Standing between two light sensors, this part must fully shade one of them when a lamp is 20° off centre. Its datum is the turntable axis at the top of a 3 mm base sheet. The sensors are 5.1 mm across, 7 mm to each side and 13 mm up, with faces 8.8 mm behind the axis; a 3 mm back plate starts at 12 mm behind. Below the base sheet lies a 3 mm disc of 30 mm radius, then a fixed deck with its top at −9.5 mm, slotted 5.4 mm wide at 11 mm radius down to a collar at −12.5 mm. The part also ends the head's travel in that slot, with 10.9 N, and anchors a flat sensor lead behind the back plate with a 2.5 mm cable tie. 100 a year; height is free up to 51 mm.

With a 3 mm thick fin, full shade at 20° needs 8.05/tan 20° = 22 mm of depth ahead of the sensors. The front edge slopes back 30° from a tip 28 mm in front of the axis, and at sensor height still gives 29.3 mm: full shade at 15.4°.

One laser-cut piece of 3 mm plywood does all three jobs. A 12 mm tab drops through the base into the disc. From it a finger, 4 mm wide, reaches down to −11.8 mm, 0.7 mm clear of the collar. Its face grain should run lengthwise, as the stop bends it to 10.9 × 5.15/6 = 9 MPa.

Behind, a 22 mm high tab fills the back plate's slot. A lug rises from it at 60°, with a 3.6 mm waist that keeps the tie from sliding. The lug stays within the tab's height, so the back plate slips on over it. A notch leaves the foot open over the axis.

CAD program (FreeCAD, mm):

```python
"""Fin. x runs rearward from the axis, y up from the head base."""

import math
import FreeCAD as App
import Part
from FreeCAD import Vector

PLY = 3
PLAY = 0.25  # of the cable tie in the waist of the lug
LEAD_IN = 0.5  # on the corners of tabs and at the mouths of slots
DECK_Z = 31.5  # underside
DECK_TOP = DECK_Z + PLY
CLAMP_PLATE_T = 1
NECK_L = 2.5
HUB_Z = DECK_TOP + CLAMP_PLATE_T
DISC_Z = HUB_Z + NECK_L
BASE_Z = DISC_Z + PLY
BASE_TOP = BASE_Z + PLY
HEAD_H = 40
BACK_Y = 12  # face of the back plate, behind the axis
FIN_L, FIN_RAKE, FIN_R = 40, 30, 10
FIN_TAB_Z, FIN_TAB_H = 21, 22  # tab in the back plate
FIN_KEY_Y, FIN_KEY_L, FIN_KEY_H = -15, 12, 5.5  # tab through the head base into the disc
NOTCH_FRONT, NOTCH_REAR, NOTCH_H = -3, 9, 6.5  # over the shaft's end
NOTCH_RAKE, NOTCH_R = 30, 2.5
FINGER_R, FINGER_W = 11, 4  # its middle from the axis, and its width along the radius
FINGER_PLAY = 0.7  # to the walls of the slot, and over the collar
LUG_Z, LUG_RISE = 19, 60  # where its centre line leaves the back plate, and its slope
LUG_L, LUG_W, LUG_WAIST, LUG_CORNER_R = 12, 5, 3.6, 1
TIE_AT = 8.5  # along the lug
TIE_W = 2.5


def tan(degrees):
    return math.tan(math.radians(degrees))


def plate(*points):
    points = [Vector(x, y, 0) for x, y in points]
    return Part.Face(Part.makePolygon(points + points[:1])).extrude(Vector(0, 0, PLY))


def corners(shape, *places):
    """The upright edges at these places."""
    middles = [Vector(x, y, PLY / 2) for x, y in places]
    return [e for e in shape.Edges if any(e.CenterOfMass.distanceToPoint(m) < 0.001 for m in middles)]


tip = BACK_Y - FIN_L
shoulder = (tip + HEAD_H * tan(FIN_RAKE), HEAD_H)

notch_top = [(NOTCH_REAR - NOTCH_H * tan(NOTCH_RAKE), NOTCH_H), (NOTCH_FRONT, NOTCH_H)]
notch = plate((NOTCH_FRONT, 0), (NOTCH_REAR, 0), *notch_top)
notch = notch.makeFillet(NOTCH_R, corners(notch, *notch_top))

# the lug lies along x and reaches back into the fin
lug = Part.makeBox(LUG_L + LUG_W, LUG_W, PLY, Vector(-LUG_W, -LUG_W / 2, 0))
lug = lug.makeFillet(LUG_CORNER_R, corners(lug, *[(x, y) for x in (-LUG_W, LUG_L) for y in (-LUG_W / 2, LUG_W / 2)]))
for y in (-LUG_WAIST / 2 - LUG_W, LUG_WAIST / 2):
    lug = lug.cut(Part.makeBox(TIE_W + PLAY, LUG_W, PLY, Vector(TIE_AT - (TIE_W + PLAY) / 2, y, 0)))
lug.Placement = App.Placement(Vector(BACK_Y + PLY, LUG_Z, 0), App.Rotation(Vector(0, 0, 1), LUG_RISE))

fin = plate((tip, 0), (BACK_Y, 0), (BACK_Y, HEAD_H), shoulder)
fin = fin.makeFillet(FIN_R, corners(fin, shoulder))
tab = Part.makeBox(PLY, FIN_TAB_H, PLY, Vector(BACK_Y, FIN_TAB_Z - FIN_TAB_H / 2, 0))
key = Part.makeBox(FIN_KEY_L, FIN_KEY_H, PLY, Vector(FIN_KEY_Y - FIN_KEY_L / 2, -FIN_KEY_H, 0))
finger_h = BASE_TOP - DECK_Z - FINGER_PLAY
finger = Part.makeBox(FINGER_W, finger_h, PLY, Vector(-FINGER_R - FINGER_W / 2, -finger_h, 0))
fin = fin.multiFuse([tab, key, finger]).removeSplitter()
fin = fin.makeChamfer(LEAD_IN, corners(
    fin,
    (BACK_Y + PLY, FIN_TAB_Z - FIN_TAB_H / 2),
    (BACK_Y + PLY, FIN_TAB_Z + FIN_TAB_H / 2),
    (-FINGER_R - FINGER_W / 2, -finger_h),
    (-FINGER_R + FINGER_W / 2, -finger_h),
    (FIN_KEY_Y - FIN_KEY_L / 2, -FIN_KEY_H),
))
fin = fin.fuse(lug).cut(notch).removeSplitter()

result = fin
Part.show(result)
```
